- Job: one of two long side members of a load-carrying drive unit. It ties a centre block to a gear case at each end.
- Datum: middle of the length; heights are above the floor.
- Centre block, on the inner face: at x = ±126.5, M12 threads at heights 53 and 101 and a 12 mm pin at 77. One pin is round, the other relieved sideways.
- Gear cases, 752 mm apart, butt on the ends. Each has M10 screws at heights 38 and 116 and a 10 mm dowel at 77, all 10 mm out from the inner face.
- Two lead tubes, 28 outside, 24 inside and 325 long, are trapped between the members at x = ±75, height 55. The inner faces stand 306 apart.
- Boxes on the outer face: M8 screws at x = ±188 and ±218, height 116, and at x = ±285, height 45.
- Load: 12.5 kN upward at each end, acting 36 mm beyond it; up to 18.5 kN at one end on an uneven floor.
- Room: heights 20 to 140. Indoors, oily. 80 a year.

The end loads bend the rail between the two block joints: 12.5 kN × 286 mm = 3.6 kN m. A flat bar on edge, 20 × 100 mm in S355, takes this. The weakest section is at the lead openings, where about 22 300 mm³ of section modulus is left, so the stress is 160 MPa against a yield of about 345. On an uneven floor it reaches 240 at most.

The 20 mm thickness also puts the M10 threads and the dowel in the middle of each end, with 5 mm of steel either side of the thread.

The blank is laser-cut over length and the ends are milled, because they set the distance between the gear cases. Each tube sits in a 28.5 mm seat 10 mm deep, and a 24 mm hole carries on through, so the tube can't slide out.

Both pin holes are round and reamed, with a 1 mm lead-in; the relieved pin allows for their spacing. The hole pattern is the same left and right, so one piece serves both sides of the unit.

The part in CadQuery (millimetres):

```python
"""Frame rail. Lies flat; y is the height above the floor, and the top face is the outer one."""

import cadquery as cq

PITCH = {3: 0.5, 4: 0.7, 5: 0.8, 6: 1, 8: 1.25, 10: 1.5, 12: 1.75}  # ISO 261 coarse threads
CLEAR = {3: 3.4, 4: 4.5, 5: 5.5, 6: 6.6, 8: 9, 10: 11, 12: 13.5}  # ISO 273 clearance holes
DOWEL_GRIP = 0.02  # the hole in which a dowel stays is reamed so much under size
FRAME_Z0, FRAME_Z1 = 27, 127
FRAME_Y = 173
RAIL_T, RAIL_X = 20, 376
RAIL_Y = FRAME_Y - RAIL_T
WEB_X, WEB_T = 114, 25
CONDUIT_D, CONDUIT_WALL, CONDUIT_PLAY, CONDUIT_SEAT = 28, 2, 0.5, 10  # shut in between two seats in the rails
CONDUIT_X, CONDUIT_Z = 75, 55
CONDUITS = [(-CONDUIT_X, CONDUIT_Z), (CONDUIT_X, CONDUIT_Z)]
DOWEL_Z = (FRAME_Z0 + FRAME_Z1) / 2
DOWEL_DEPTH = 16
RAIL_DOWEL_D = 12
RAIL_DOWELS = [(s * (WEB_X + WEB_T / 2), DOWEL_Z) for s in (-1, 1)]
RAIL_SCREWS = [(x, z + s * 24) for x, z in RAIL_DOWELS for s in (-1, 1)]
CASE_DOWEL_D, CASE_THREAD = 10, 23
CASE_DOWELS = [(s * (RAIL_Y + RAIL_T / 2), DOWEL_Z) for s in (-1, 1)]
CASE_SCREWS = [(y, z + s * 39) for y, z in CASE_DOWELS for s in (-1, 1)]
LIFT_X = 203
LIFT_SCREW_X, LIFT_SCREW_Z = 15, 116
LIFT_SCREWS = [(s * LIFT_X + k * LIFT_SCREW_X, LIFT_SCREW_Z) for s in (-1, 1) for k in (-1, 1)]
FOOT_SCREWS = [(-285, 45), (285, 45)]
BOX_HOLES = LIFT_SCREWS + FOOT_SCREWS


def drill(body, places, d, depth):
    """Round holes from the workplane of the body; the sign of depth gives the way."""
    return body.pushPoints(places).circle(d / 2).cutBlind(depth)


def tap(body, places, d, depth):
    """Blind threads, drilled three pitches deeper."""
    way = 1 if depth > 0 else -1
    body = drill(body, places, d, depth)
    return drill(body, places, round(d - PITCH[d] + 0.01, 1), depth + way * 3 * PITCH[d])


rail = (
    cq.Workplane("XY")
    .moveTo(0, DOWEL_Z)
    .rect(2 * RAIL_X, FRAME_Z1 - FRAME_Z0)
    .extrude(RAIL_T)
)
rail = drill(rail, CONDUITS, CONDUIT_D - 2 * CONDUIT_WALL, RAIL_T)
rail = drill(rail, CONDUITS, CONDUIT_D + CONDUIT_PLAY, CONDUIT_SEAT)
rail = drill(rail, BOX_HOLES, 8, RAIL_T)  # M8
rail = drill(rail, RAIL_SCREWS, CLEAR[12], RAIL_T)
rail = drill(rail, RAIL_DOWELS, RAIL_DOWEL_D, RAIL_T)  # H7

# a lead-in at the inner mouth of each dowel hole
rail = (
    rail.faces("<Z")
    .edges("%CIRCLE")
    .filter(lambda e: abs(e.radius() - RAIL_DOWEL_D / 2) < 0.01)
    .chamfer(1)
)

for s in (-1, 1):
    end = cq.Workplane("YZ", origin=(s * RAIL_X, 0, RAIL_T / 2))
    screws = [(z, 0) for y, z in CASE_SCREWS if s * y > 0]
    rail = tap(rail.copyWorkplane(end), screws, 10, -s * CASE_THREAD)
    rail = drill(rail, [(DOWEL_Z, 0)], CASE_DOWEL_D - DOWEL_GRIP, -s * (DOWEL_DEPTH + 1))

result = rail
```
